- Stops a switch from being closed by hand while its box is open, and gets out of the way when the cover shuts.
- Datum: its pivot, an 8 mm shoulder with 3.6 mm of length free. x points to the cover, y up; mm.
- The shut cover's inner face is at x = 19.4.
- The switch frame turns about (-75.6, -44.8). At OFF, a tooth under its arm has its duct-side face from (-36, 5) to (-34, 12). Closing moves the tooth towards -x.
- A tension spring with 1 mm wire, anchored on the frame at (-62.6, -16.4), is to work the part. It pulls about 19 N at 66 mm over its loops.
- A hand on the frame puts 130 N on the tooth.
- 2,000 a year, indoors.

One flat lever can do all three jobs, so I laser-cut it from 3 mm S355 and zinc-plate it. It has a hook towards the tooth, a nose towards the cover and an eye for the spring.

The eye is 32 mm below the pivot and the nose 32 mm above, so the cover has to press with only about 18 N. The nose is rounded to 6 mm and just meets the cover's inner face. With the cover shut, the hook stays over 4 mm clear of the tooth. Once it opens, the spring turns the lever 18° and the hook stands 1 mm in front of the tooth.

Closing tilts the tooth by about 1°, so it bears on the hook's tip and its force passes about 1 mm above the pivot. At 130 N that turns the hook outwards with about 130 N mm. The spring still pulls about 11 N there, 32 mm from the pivot, and holds the hook in with about 350 N mm. Above about 350 N on the tooth, only friction would hold it. The hook's neck is 8 mm deep. At 130 N on the hook's tip it sees about 50 MPa in bending and tension. The pivot hole is 8.3 mm.

The part in CadQuery (millimetres):

```python
"""Latch. About its pivot. The shut cover presses the nose and holds the hook clear; once it opens, the hook bars the bail's tooth."""

import cadquery as cq

PLATE = 3
DEPTH = 165  # duct face to cover
PIVOT_Y, PIVOT_Z, SWING = 70, 195, 18
ARM_X = 85.6
CROSSBAR = (67, 93)
TOOTH = (22, 7)
SHOULDER_D = 8
LATCH_PIVOT = (58, 66)
LATCH_EYE = (4, -32)
EYE_D = 5


def outline(points, r=0):
    """A polygon with rounded corners."""
    shape = cq.Sketch().polygon([*points, points[0]])
    if r:
        shape = shape.vertices().fillet(r).reset()
    return shape


BAIL = cq.Location((0, PIVOT_Y, PIVOT_Z), (1, 0, 0), -SWING)
LATCH = (BAIL * cq.Location((-ARM_X, *LATCH_PIVOT))).toTuple()[0]

hook, tip = TOOTH[0] - LATCH_PIVOT[0] - 1, CROSSBAR[0] - LATCH_PIVOT[1]
root, nose, (x, y) = tip - TOOTH[1] - 1, DEPTH - LATCH[1] - 6, LATCH_EYE
profile = outline([(hook, root), (hook, tip), (hook - 4, tip), (hook - 9, root), (hook - 4, root - 8), (-14, root - 8), (x - 5.5, y + 6),
                   (x - 5.5, y - 6), (x + 5.5, y - 6), (x + 5.5, 0), (nose + 4, 30), (nose - 4, 34), (-9, 5), (-20, root)], 1)

latch = (
    cq.Workplane("XY")
    .placeSketch(profile)
    .extrude(PLATE / 2, both=True)
    .union(cq.Workplane("XY").center(nose, 32).circle(6).extrude(PLATE / 2, both=True))
)
latch = (
    latch.faces(">Z").workplane(origin=(0, 0, 0))
    .hole(SHOULDER_D + 0.3)
    .pushPoints([LATCH_EYE])
    .hole(EYE_D)
)

result = latch
```
